A pipe crawler of 5.7 kg needs tyres for bores of about 175 to 250 mm, where each wheel stands on a wall that curves up beside it. The tyre grips a metal core that is, from the crawler's mid-plane outward, 48 mm across from 39 to 46 mm, widens to 60 mm at 52 and stays so to 70; the tyre of a smaller wheel, 72 mm across, reaches out to 34 mm beside it, and that wheel's hub tapers on from 60 mm across there to 50 mm at 38.5. The rolling diameter is 110 mm, nothing may pass 70 mm from the mid-plane, the peak torque is 0.7 N m, the pipes are wet and gritty, and 1,200 tyres are made a year.

Grip on a wet curved wall decides the shape. The tread is 55 mm in radius near the crawler, then falls in an arc to 41 mm at the outside. As the bore changes, the contact moves along that arc instead of standing on an edge.

I mould natural rubber straight onto the core, so there is no separate fitting and no slip. Peak torque is 0.7 / 0.03 = 23 N at the core, spread over more than 3,300 mm² of bond. The rubber also fills the neck behind the core's cone, which stops the tyre from coming off outward.

Fourteen grooves, 4 mm wide and 2.5 mm deep, run across the tread to carry silt away. They are open at its inner side and end at a radius of 40 mm, just past the arc. Fourteen shallow ones, 1 mm deep, lie between them. The mould parts at the tread's inner shoulder.

CAD program (build123d, mm):

```python
"""Large tyre."""

from build123d import *

PILOT_Z = 39
WHEEL_R, WHEEL_IN, WHEEL_OUT, CORE_R, CORE_Z, CORE_NECK = 55, 47, 70, 30, 50, 24
CORE_CONE = [(CORE_NECK, 46), (CORE_R, 52)]
TREAD = [(WHEEL_R, 51), (50, 60), (41, 68.5)]  # the tread's crown, from the floor line outward
GROOVES, GROOVE_W, GROOVE_DEEP, SIPE_W, SIPE_DEEP = 14, 4, 2.5, 3.5, 1


def outline(points, plane=Plane.XZ):
    """A closed sketch; a third number rounds that corner."""
    with BuildSketch(plane) as sketch:
        with BuildLine():
            Polyline(*[p[:2] for p in points], close=True)
        make_face()
        for p in points:
            if len(p) > 2:
                fillet(sketch.vertices().sort_by_distance((p[0], p[1], 0))[0], p[2])
    return sketch.sketch


(r0, z0), (r1, z1), (r2, z2) = TREAD
with BuildPart() as tyre:
    with BuildSketch(Plane.XZ):
        with BuildLine():
            Polyline((r2, z2), (38.5, WHEEL_OUT - 0.4), (CORE_R, WHEEL_OUT - 0.4), *CORE_CONE[::-1], (CORE_NECK, PILOT_Z + 1), (31, PILOT_Z + 1), (34, CORE_Z), (40, CORE_Z), (42, WHEEL_IN), (r0 - 1, WHEEL_IN), (r0, WHEEL_IN + 1), (r0, z0))
            ThreePointArc(*TREAD)
        make_face()
    revolve(axis=Axis.Z)
    groove = [(r0 - GROOVE_DEEP, WHEEL_IN - 1), (r0 + 3, WHEEL_IN - 1), (r0 + 3, WHEEL_OUT), (r2 - 1, WHEEL_OUT), (r2 - 1, z2 - GROOVE_DEEP + 0.5), (r1 - 2, z1 - 1.5), (r0 - GROOVE_DEEP, z0 - 0.5)]
    sipe = [(r0 - SIPE_DEEP, z0 + 0.5), (r0 + 2, z0 + 0.5), (r0 + 2, z1 + 6), (r1 - 3.8, z1 + 6), (r1 - 3.8, z1 + 2.8), (r1 - 0.2, z1 - 1.5)]
    for cut, wide, start in ((groove, GROOVE_W, 0), (sipe, SIPE_W, 0.5)):
        planes = [Plane.XZ.rotated((0, 0, (k + start) * 360 / GROOVES)) for k in range(GROOVES)]
        extrude([outline(cut, plane).face() for plane in planes], amount=wide / 2, both=True, mode=Mode.SUBTRACT)

result = tyre.part
```
